Behind a toy robot's smoked visor, this part carries the visor and lets light out only at two ring eyes. Datum: the head's centre; x sideways, z up, and distances forward, in mm.

- The visor's back is an ellipsoid with half axes 74.3 (x), 62.3 (forward), 67.3 (z). Allow 0.1 for tape.
- The bezel's edge lies on the head's skin, an ellipsoid with half axes 78 (x), 66 (forward), 71 (z), at x = 64.75 cos a, z = 29.35 + 33.65 sin a + (5.5 sin a - 8) cos² a. The window's edge runs 3.9 inside it, measured along the skin; deeper in, each coordinate shrinks with its half axis.
- Three shell lugs with 2.3 holes face forward at (±30, 9), 41 forward, and (0, 48.5), 31.5 forward.
- The lamp board's face is 29 forward, with 2.3 holes at (±45, 19) and (±9, 42).
- Clear light rings centre on (±28, 33): 23.4 outside and 17.4 inside at 60 forward, every wall widening 1 degree toward the board. A level gap, 1.6 at 32.5 forward and widening 0.6 degrees a side from there to the front, splits each into arcs, joined behind it. Gate marks are at the bottom.
- Upper and lower arcs light separately, without leaks.
- It survives an 850 mm drop. 100,000 a year.

Light must not leak, so the part is moulded in black ABS: a 1.6 mm curved mask with four arc-shaped wells behind it. The wells run back to 0.1 mm from the lamp board, so one eye's lamps hardly light the other. Their walls are about 1.2 mm at the mouth and thicken toward the mask.

A web, 1.4 mm thick at its back edge, separates upper from lower, and the ring's bridges rest against it. Behind it the lamps' room is open, and a notch at the bottom of each ring clears the gate mark, so leakage at both is to be tested.

Seven posts, 4.2 mm across at their tips, take 2 mm thread-forming screws: three for the lugs and four for the board. The board's posts are cored 14 mm deep, so that they don't stand as solid plastic on a 1.6 mm face. Wells, posts and holes all run front to back, so a two-part mould makes it, with four blades on the core shutting against the curved face.

The part in build123d (millimetres):

```python
"""Eye baffle, about the head's centre; forward is -y."""

import math
from functools import cache
from build123d import *

HEAD, HEAD_Z = (78, 66, 71), 131  # the head's half width, half depth and half height; its centre's height above the table
RIB = 1.1
PLAY = 0.1
FLAT_DRAFT = 1
RIB_DRAFT = 0.6
SMALL_BOSS = 4.2
SMALL_PILOT = 1.65
BEZEL_W = 129.5
BEZEL_LOW = 126.7
BEZEL_HIGH = 194
BEZEL_SAG = 8
BEZEL_FULL = 5.5
VISOR_DEPTH, VISOR_T, BAFFLE_T, POCKET_INSET = 1.7, 2, 1.6, 3.9
BAFFLE_DEPTH = VISOR_DEPTH + VISOR_T + PLAY
GATE_NOTCH = 3.4
BAFFLE_POSTS = [(-30, 9, -41, -53, -1), (30, 9, -41, -53, -1), (0, 48.5, -31.5, -39, 1)]
EYE_X, EYE_Z, EYE_D, EYE_STROKE, EYE_SPLIT = 28, 164, 23.6, 3.2, 2
EYE_BOARD_Y = -29
EYE_POSTS, EYE_PILOT_L = [(side * x, z) for x, z in ((45, -14), (9, 9)) for side in (-1, 1)], 14
GUIDE_LIFT = 2
GUIDE_BRIDGE = 1.5
WELL_T = 1.7
SIDES = (-1, 1)


def slope(degrees):
    return math.tan(math.radians(degrees))


@cache
def dome(depth):
    """The head's ellipsoid, that much below the skin."""
    ball = Solid.make_sphere(1).rotate(Axis.Z, 90)
    a, b, c = (radius - depth for radius in HEAD)
    return ball.transform_geometry(Matrix([[a, 0, 0, 0], [0, b, 0, 0], [0, 0, c, 0], [0, 0, 0, 1]]))


def face_point(angle, inset, depth):
    """A point at that angle round the bezel, that far in from its edge and that deep below the skin."""
    def way(degrees):
        cos, sin = math.cos(math.radians(degrees)), math.sin(math.radians(degrees))
        z = (BEZEL_HIGH + BEZEL_LOW + (BEZEL_HIGH - BEZEL_LOW) * sin) / 2 + (BEZEL_FULL * sin - BEZEL_SAG) * cos**2
        u, w = BEZEL_W / 2 * cos / HEAD[0], (z - HEAD_Z) / HEAD[2]
        return Vector(u, -math.sqrt(1 - u * u - w * w), w)

    out = way(angle)
    inward = out.cross(way(angle + 0.1) - way(angle - 0.1)).normalized()
    turn = inset / math.hypot(*(r * v for r, v in zip(HEAD, inward)))
    return Vector(*((r - depth) * v for r, v in zip(HEAD, out * math.cos(turn) + inward * math.sin(turn))))


@cache
def face_loop(inset, depth):
    points = [face_point(90 + 7.5 * k, inset, depth) for k in range(48)]
    return Wire(Edge.make_spline(points, periodic=True, parameters=list(range(49))))


def face_strips(profile):
    """A profile of (inset, depth) corners, swept round the bezel's line; a list among them is a rounded stretch."""
    stretches = [item if isinstance(item, list) else [item] for item in profile]
    strips = [(a[-1], b[0]) for a, b in zip(stretches, stretches[1:])] + [s for s in stretches if len(s) > 1]
    return [Shell.make_loft([face_loop(*p) for p in strip], ruled=len(strip) == 2).face() for strip in strips]


def face_ring(*profile):
    return Solid(Shell(face_strips([*profile, profile[0]]))).fix()


@cache
def pane(front, back, inset):
    """The face between two depths, inside a line at that inset."""
    trench = face_ring((inset, front - 1), (inset, back + 1), (inset - 2, back + 1), (inset - 2, front - 1))
    return dome(front).cut(dome(back)).cut(trench).solids().sort_by(SortBy.VOLUME)[0]


def post(x, z, d, tip, root, draft=RIB_DRAFT):
    """A round post or core pin, d across at its tip, that grows toward its root."""
    length, plane = abs(root - tip), Plane((x, tip, z), z_dir=(0, root - tip, 0))
    return Solid.make_cone(d / 2, d / 2 + length * slope(draft), length, plane) if draft else Solid.make_cylinder(d / 2, length, plane)


def pilot(x, z, d, mouth, floor):
    """A boss's cored hole, d across where the screw enters, and narrower toward its floor."""
    return post(x, z, d - 2 * abs(mouth - floor) * slope(RIB_DRAFT), floor, mouth + math.copysign(1, mouth - floor))


def block(plane, w, h, length, draft=RIB_DRAFT):
    """A block, w by h on the plane, that grows along the plane's normal."""
    grow = length * slope(draft)
    corner = Plane(plane.from_local_coords((-w / 2, h / 2, 0)), x_dir=plane.x_dir, z_dir=-plane.y_dir)
    return Solid.make_wedge(w, length, h, -grow, -grow, w + grow, h + grow, corner)


def rib(start, end, tip, root, thick=RIB, draft=RIB_DRAFT):
    """A rib between two (x, z) places."""
    a, b = Vector(start[0], tip, start[1]), Vector(end[0], tip, end[1])
    return block(Plane((a + b) / 2, x_dir=b - a, z_dir=(0, root - tip, 0)), (b - a).length, thick, abs(root - tip), draft)


def eye_ring(side, more, tip, root):
    """An eye's ring, wider by more on both edges, that thickens from its tip to its root."""
    x, z, grow = side * EYE_X, EYE_Z - HEAD_Z, abs(root - tip) * slope(FLAT_DRAFT)
    return post(x, z, EYE_D + 2 * more, tip, root, FLAT_DRAFT).cut(post(x, z, EYE_D - 2 * (EYE_STROKE + more + grow), root, tip, FLAT_DRAFT))


def eye_split(side, thick, tip, root):
    return rib((side * EYE_X - 16, EYE_Z - HEAD_Z), (side * EYE_X + 16, EYE_Z - HEAD_Z), tip, root, thick)


@cache
def baffle_body():  # the baffle before its face is trimmed: a mask with four arc wells, and posts for its own and the board's screws
    bridge = EYE_BOARD_Y - GUIDE_LIFT - GUIDE_BRIDGE
    with BuildPart() as body:
        add([eye_ring(side, WELL_T, EYE_BOARD_Y - PLAY, -60) for side in SIDES])
        add([post(x, EYE_Z - HEAD_Z + z, SMALL_BOSS, EYE_BOARD_Y, -58) for x, z in EYE_POSTS])
        add([post(x, z, SMALL_BOSS, y, -62) for x, z, y, _, _ in BAFFLE_POSTS])
        add(dome(BAFFLE_DEPTH + 0.8), mode=Mode.INTERSECT)
        add(pane(BAFFLE_DEPTH - 1, BAFFLE_DEPTH + BAFFLE_T, POCKET_INSET + 2 * PLAY))
        for side in SIDES:
            web = eye_split(side, EYE_SPLIT - 0.6, bridge, -61)  # the board clamps the guide's bridges against it
            add(eye_ring(side, 0, -60, EYE_BOARD_Y).cut(web), mode=Mode.SUBTRACT)
            notch = Plane((side * EYE_X, bridge - 0.6, EYE_Z - HEAD_Z - (EYE_D + WELL_T) / 2), x_dir=(1, 0, 0), z_dir=(0, 1, 0))
            add(block(notch, GATE_NOTCH, 2 * WELL_T, EYE_BOARD_Y - bridge + 1, 3), mode=Mode.SUBTRACT)  # clears the guide's gate mark
        add([pilot(x, EYE_Z - HEAD_Z + z, SMALL_PILOT, EYE_BOARD_Y, EYE_BOARD_Y - EYE_PILOT_L) for x, z in EYE_POSTS], mode=Mode.SUBTRACT)
        add([pilot(x, z, SMALL_PILOT, y, floor) for x, z, y, floor, _ in BAFFLE_POSTS], mode=Mode.SUBTRACT)
    return body.part


with BuildPart() as baffle:
    add(baffle_body())
    add(dome(BAFFLE_DEPTH), mode=Mode.INTERSECT)

result = baffle.part
```
